This ring seals a 25 mm class butterfly valve: disc to body, stem to body and the joint between the two body halves. Take the centre of the pipe as datum.

The closed body gives it a pocket 34.2 mm across and 19 wide. Each side wall has a 26 mm lip round the 23 mm bore and, outside the lip, a groove 4 wide and 2 deep. The disc has a spherical rim of 24 mm. Its stem and pivot, both 11.95 mm, leave through opposite sides of the ring; flat shoulders stand 9.8 mm from the centre. A 14 mm bush and a 14 mm cup start 14.5 mm from the centre.

It sees air and nitrogen, 0.01 mbar to 16 bar from either side, at -9 to 93 °C, and is wiped by the disc at every turn. It must go over the pivot's end, 20 mm out, in one piece. We need 3,000 a year, at low cost.

One ring has to seal in three places, so every contact gets its own squeeze. I mould it in silicone, which stays soft in the cold, stretches over the pivot and costs less than FKM. It lets more gas through, which rough vacuum tolerates.

- Width 21.2 mm in a 19 mm pocket: a tenth of squeeze on the lips.
- Outside 33.5 mm in 34.2: some room for the displaced rubber. The rest crowns towards the disc.
- Bore 23 mm: the 24 mm disc bites 0.5 mm a side even before the crown.
- Flats 9.1 mm from the centre: the disc's shoulders press in 0.7 mm.
- Stem holes 11.2 mm on 11.95, with 14 mm counterbores for bush and cup.
- A rim on each side, 25.5 mm inside, hugs the 26 mm lip and stops vacuum from pulling the ring inwards.

The mould's core forms the whole bore, so no flash lies where the disc's rim seals. The outside is held to ±0.3 mm, because it changes the bite.

The part in build123d (millimetres):

```python
"""Seat."""

from build123d import *

BORE_D = 23
POCKET_DEPTH = 9.5
LIP_D = 26
GROOVE_DEPTH = 11.5
SHOULDER = 9.8
SEAT_D, SEAT_W = 33.5, 21.2  # squeezed by a tenth, it bears on the pocket's wall and crowns toward the disc
SEAT_RIM_D, SEAT_RIM_W = LIP_D - 0.5, SEAT_W + 2 * (GROOVE_DEPTH - POCKET_DEPTH)  # the rims hug the lips and shut no air in
SEAT_FLAT = SHOULDER - 0.7  # the disc's shoulders press into the flats
SEAT_HOLE_D, SEAT_FILLET = 11.2, 0.5
BUSH_D = 14
BUSH_START = 14.5
UP = (Align.CENTER, Align.CENTER, Align.MIN)

with BuildPart() as seat:
    Cylinder(SEAT_D / 2, SEAT_RIM_W)
    with Locations(Plane.XY.offset(SEAT_W / 2), Plane.YX.offset(SEAT_W / 2)):
        Cylinder(SEAT_RIM_D / 2, GROOVE_DEPTH, align=UP, mode=Mode.SUBTRACT)
    fillet(seat.edges().filter_by(GeomType.CIRCLE), SEAT_FILLET)
    # The bore has a flat for each shoulder of the disc
    with BuildSketch():
        Circle(BORE_D / 2)
        Rectangle(SEAT_D, 2 * SEAT_FLAT, mode=Mode.INTERSECT)
    extrude(amount=GROOVE_DEPTH, both=True, mode=Mode.SUBTRACT)
    # Undersize holes seal on stem and pivot; bush and cup back them
    with Locations(Plane.XZ.offset(SEAT_D / 2), Plane.ZX.offset(SEAT_D / 2)):
        CounterBoreHole(SEAT_HOLE_D / 2, BUSH_D / 2, SEAT_D / 2 - BUSH_START)

result = seat.part
```
